A walking robot carries its lithium pack in the belly, and this part houses it. Datum: body centre, y rearward, z = 0 on top of the 2.28 mm base plate.

The pack (34 wide, 111 long, 17 high) goes in from below, its front near y −90 and its lower face level with the plate's underside. Its leads leave the rear end at x −14.5 and −11. Foam must hold it from above and behind. No metal edge may touch it.

Plate opening: 37.8 wide from y −91.9 to 32.6, then 52.8 wide to 72.4. M3 screws come up at (±24.5, −72) and (±27, 28) for the door, (±24.5, 6) and (±31.5, 40) for the box.

An XT60 panel plug faces forward at x 4, z 8.1; its flange lies at y 78, with M3 screws 25 apart. A controller board is screwed on top at (±24.5, −72) and (±24.5, 6). A hot converter has its underside at z 22.2 behind y 41; it stands on two aluminium blocks, whose inner faces lie at x ±28.7 from y 48 to 74. A cross wall of the frame passes over the box at z 19.4, from y 13 to 19.

The box is a tunnel closed above, so it prints on its deck in PLA without support. Its top is at z 19, 3.2 mm below the hot converter and 0.4 mm below the frame's cross wall. Its flanks are 1.3 mm clear of the converter's blocks.

The bay is 35 mm wide, 0.5 mm clear of the pack on each side. From y 34 it widens to 50 mm, so that finger and thumb reach the connector. The deck is 2.4 mm thick and leaves 1.9 mm over the pack for squeezed foam. Behind the pack a rib of 20 × 4 mm, faced with foam, keeps it forward, and the leads pass beside it.

A collar 1.2 mm thick and 2.2 mm deep lines the plate's opening, so the pack meets no metal edge.

Eight columns of 9 mm take the screws from below. Four of them also carry the board: their holes run right through, with an insert at each end. The rear wall is 7 mm thick, enough for the plug's inserts.

The part in CadQuery (millimetres):

```python
"""Battery box. A tunnel over the battery.

Here z = 0 lies 29.6 mm above the top of the base plate, which is at FLOOR."""

import cadquery as cq

INSERT_D = 4
COLUMN_D = 9
PLAY = 0.2
WALL = 2.4
FLOOR = -29.6
PLATE_T = 2.28  # 0.09 inch aluminium sheet; it is the converter's heat sink too
BELLY = FLOOR - PLATE_T
BATTERY = (34, 111, 17)
BAY_HALF_W, BAY_FRONT, BAY_REAR = 17.5, -90.5, 71
COLLAR_T, COLLAR_H, OPENING_R = 1.2, 2.2, 1.5
BATTERY_REAR = BAY_FRONT + BATTERY[1]
DECK = -10.6
DECK_T = 2.4
END_PAD = (16, 12, 4)
BATTERY_STOP = (20, 4)
GRIP_HALF_W, GRIP_FRONT, PLUG_WALL_T = 25, 34, 7  # room for the battery's leads, and for finger and thumb at its connector
COLUMN_X, BOARD_SCREW_YS = 24.5, (-72, 6)
DOOR_COLUMN = (27, 28)  # wider apart than the front screws, so the door fits one way only
BOX_COLUMN = (31.5, 40)
XT60 = (15.5, 12, 8)
XT60_SCREW_X = 12.5
XT60_X = 4
XT60_Z = -21.5
FLANGE_Y = BAY_REAR + PLUG_WALL_T


def both_sides(points):
    """A closed outline from its half at +x."""
    return [*points, *((-x, y) for x, y in reversed(points))]


def pair(x, *ys):
    return [(i * x, y) for y in ys for i in (1, -1)]


DOOR_EARS = [(COLUMN_X, BOARD_SCREW_YS[0]), DOOR_COLUMN]
DOOR_SCREWS = [spot for ear in DOOR_EARS for spot in pair(*ear)]
BOX_SCREWS = pair(COLUMN_X, BOARD_SCREW_YS[1]) + pair(*BOX_COLUMN)
FLANGE_SCREWS = pair(XT60_SCREW_X, 0)


def bay_outline(grow=0):
    """The battery's bay in plan, wider at the rear, where its connector is gripped."""
    return both_sides([(BAY_HALF_W + grow, BAY_FRONT - grow), (BAY_HALF_W + grow, GRIP_FRONT - grow), (GRIP_HALF_W + grow, GRIP_FRONT - grow), (GRIP_HALF_W + grow, BAY_REAR + grow)])


floor = cq.Workplane("XY", origin=(0, 0, FLOOR))
height = DECK - FLOOR

box = floor.polyline(bay_outline(WALL)).close().extrude(height)
box = box.union(
    floor.center(0, BAY_REAR + PLUG_WALL_T / 2)
    .rect(2 * (GRIP_HALF_W + WALL), PLUG_WALL_T)
    .extrude(height)
)
for x, y in DOOR_SCREWS + BOX_SCREWS:
    box = box.union(floor.center(x / 2, y).rect(abs(x), 5).extrude(height))
box = box.union(floor.pushPoints(DOOR_SCREWS + BOX_SCREWS).circle(COLUMN_D / 2).extrude(height))

# A collar lines the base plate's opening, so that no metal edge touches the battery.
collar = (
    floor.polyline(bay_outline(COLLAR_T)).close()
    .extrude(-COLLAR_H)
    .edges("|Z").fillet(OPENING_R)
    .cut(floor.polyline(bay_outline()).close().extrude(-COLLAR_H))
)
box = box.union(collar)

# A rib, faced with foam, keeps the battery forward; the leads pass beside it.
bay_h = DECK - DECK_T - FLOOR
rib = (
    floor.center(BAY_HALF_W - BATTERY_STOP[0] / 2, BATTERY_REAR + END_PAD[2] + BATTERY_STOP[1] / 2)
    .rect(*BATTERY_STOP)
    .extrude(bay_h)
)
box = box.cut(floor.polyline(bay_outline()).close().extrude(bay_h).cut(rib))
box = box.cut(floor.pushPoints(DOOR_SCREWS + BOX_SCREWS).circle(INSERT_D / 2).extrude(height))

# The plug lies in a notch, which the base plate closes.
box = box.cut(
    cq.Workplane("XY", origin=(XT60_X, BAY_REAR, BELLY)).box(
        XT60[0] + 2 * PLAY,
        PLUG_WALL_T,
        XT60_Z + XT60[2] / 2 + PLAY - BELLY,
        centered=(True, False, False),
    )
)
box = box.cut(
    cq.Workplane("XZ", origin=(XT60_X, FLANGE_Y, XT60_Z))
    .pushPoints(FLANGE_SCREWS)
    .circle(INSERT_D / 2)
    .extrude(PLUG_WALL_T)
)

result = box
```
